The fixed bridge of a benchtop soldering gantry stands on two uprights, and this is the left one; 200 are needed a year. Measure from the foot of its inner face, at the front edge. The base rail beside it is 120 mm high and offers M6 threads 17 and 83 mm back at heights 25 and 108, each starting 3 mm inside the rail, 6 mm long, and two 4 mm dowels, 4 mm proud, 37 and 91 mm back at height 98. A beam lands at height 484 on two M6 screws, 37 and 91 mm back, and a 4 mm dowel 82 mm back, all 13 mm from the inner face. Seven leads of 3 to 4.5 mm enter from a 32 x 44 mm opening centred 60 mm back at height 64, and climb to the beam. A 3 kg station hangs on M4 screws, adjustable in height, 17 and 83 mm back on the inner face; its case stands 33 mm out. The top takes 130 N down and 42 N sideways.

Screws, dowels, leads and an adjustable station all meet one slender post, so a hollow extrusion in 6063-T6 suits it: slots, screw ports and cable duct come with the section. It is 26 x 100 mm and 484 mm long, which leaves 7 mm to the station's case. The section is the same from either side, so one die serves both uprights.

Sideways bending decides the thickness. With I = 89,400 mm⁴, 42 N and 364 mm free between held ends, the top moves 0.03 mm.

T-slots for M4 run the full height, so the station can be set higher or lower. Between each pair of slots lies a solid web. The M6 heads sink 10 mm into it from outside and leave 16 mm of grip, so an M6 x 25 screw fills the rail's 6 mm thread. The milled duct opening breaks into the largest chamber, 35 x 21 mm, where the leads climb. The 5 mm ports are tapped M6 at the top, 18 mm deep.

The model, in CadQuery:

```python
"""Left column."""

import cadquery as cq

CLEAR = {2.5: 2.9, 3: 3.4, 4: 4.5, 5: 5.5, 6: 6.6}
HEAD_BORE = {3: 6.2, 4: 7.6, 5: 9.5, 6: 11}
LEAD_IN = 0.3
DOWEL_D, DOWEL_L, DOWEL_DEPTH, DOWEL_FIT = 4, 12, 8, 0.03  # pressed this deep into one piece, a slip fit in the other
FOOT_H = 15
SIDE_SLOTS = (25, 108)
DUCT_Y, DUCT_Z, DUCT_SIZE, DUCT_R = 457, 79, (32, 44), 8  # cable way from the base into each column
COLUMN_W, COLUMN_Y, COLUMN_D, COLUMN_SLOT = 26, 397, 100, 17
COLUMN_SLOTS = (COLUMN_Y + COLUMN_SLOT, COLUMN_Y + COLUMN_D - COLUMN_SLOT)
COLUMN_PORTS = (434, 488)
COLUMN_BORE = 10
COLUMN_LIP, SLOT_BAR_T, COLUMN_DOWEL_Z, BEAM_DOWEL_Y = 1.8, 4, 98, 479
BEAM_Z = 549
BEAM_H = 100
COLUMN_H = BEAM_Z - BEAM_H / 2 - FOOT_H

w, slot = COLUMN_W, [y - COLUMN_Y for y in COLUMN_SLOTS]
port = [y - COLUMN_Y for y in COLUMN_PORTS]

bottom = cq.Workplane("XY", origin=(-w / 2, 0, 0))
top = cq.Workplane("XY", origin=(-w / 2, 0, COLUMN_H))
inner_side = cq.Workplane("YZ")
outer_side = cq.Workplane("ZY", origin=(-w, 0, 0))

column = bottom.center(0, COLUMN_D / 2).rect(w, COLUMN_D).extrude(COLUMN_H).edges("|Z").fillet(1.5)

# T-slots along both sides: the mouths, then the room for the slot bars
bar_depth = SLOT_BAR_T + 1
bar_x = w / 2 - COLUMN_LIP - bar_depth / 2
mouths = bottom.pushPoints([(x, y) for x in (-w / 2, w / 2) for y in slot]).rect(2 * (COLUMN_LIP + 1), 4.4).extrude(COLUMN_H)
bars = bottom.pushPoints([(x, y) for x in (-bar_x, bar_x) for y in slot]).rect(bar_depth, 7.6).extrude(COLUMN_H)
column = column.cut(mouths).cut(bars)

for y0, y1 in (2.5, slot[0] - 6), (slot[0] + 6, port[0] - 5), (port[0] + 5, slot[1] - 6):
    chamber = bottom.center(0, (y0 + y1) / 2).rect(w - 5, y1 - y0).extrude(COLUMN_H).edges("|Z").fillet(2)
    column = column.cut(chamber)

column = column.cut(bottom.pushPoints([(0, y) for y in port]).circle(2.5).extrude(COLUMN_H))
column = column.copyWorkplane(top).pushPoints([(0, y) for y in port]).hole(6, 18)

column = (
    column.copyWorkplane(outer_side)
    .pushPoints([(z, y) for y in slot for z in SIDE_SLOTS])
    .cboreHole(CLEAR[6], HEAD_BORE[6], COLUMN_BORE, COLUMN_W)
)

# Blind reamed holes, with the drill a little deeper.
dowels = [(y, COLUMN_DOWEL_Z) for y in port]
slip_d, slip_depth = DOWEL_D + DOWEL_FIT, DOWEL_L - DOWEL_DEPTH + 1
column = (
    column.copyWorkplane(inner_side)
    .pushPoints(dowels)
    .cskHole(slip_d, slip_d + 2 * LEAD_IN, 90, slip_depth)
    .copyWorkplane(inner_side)
    .pushPoints(dowels)
    .hole(DOWEL_D - 0.25, slip_depth + 1.5)
)

press_d = DOWEL_D - DOWEL_FIT
column = (
    column.copyWorkplane(top)
    .pushPoints([(0, BEAM_DOWEL_Y - COLUMN_Y)])
    .cskHole(press_d, press_d + 2 * LEAD_IN, 90, DOWEL_DEPTH)
)

duct = (
    inner_side.center(DUCT_Y - COLUMN_Y, DUCT_Z - FOOT_H)
    .rect(*DUCT_SIZE)
    .extrude(-4)
    .edges("|X")
    .fillet(DUCT_R)
)

result = column.cut(duct)
```
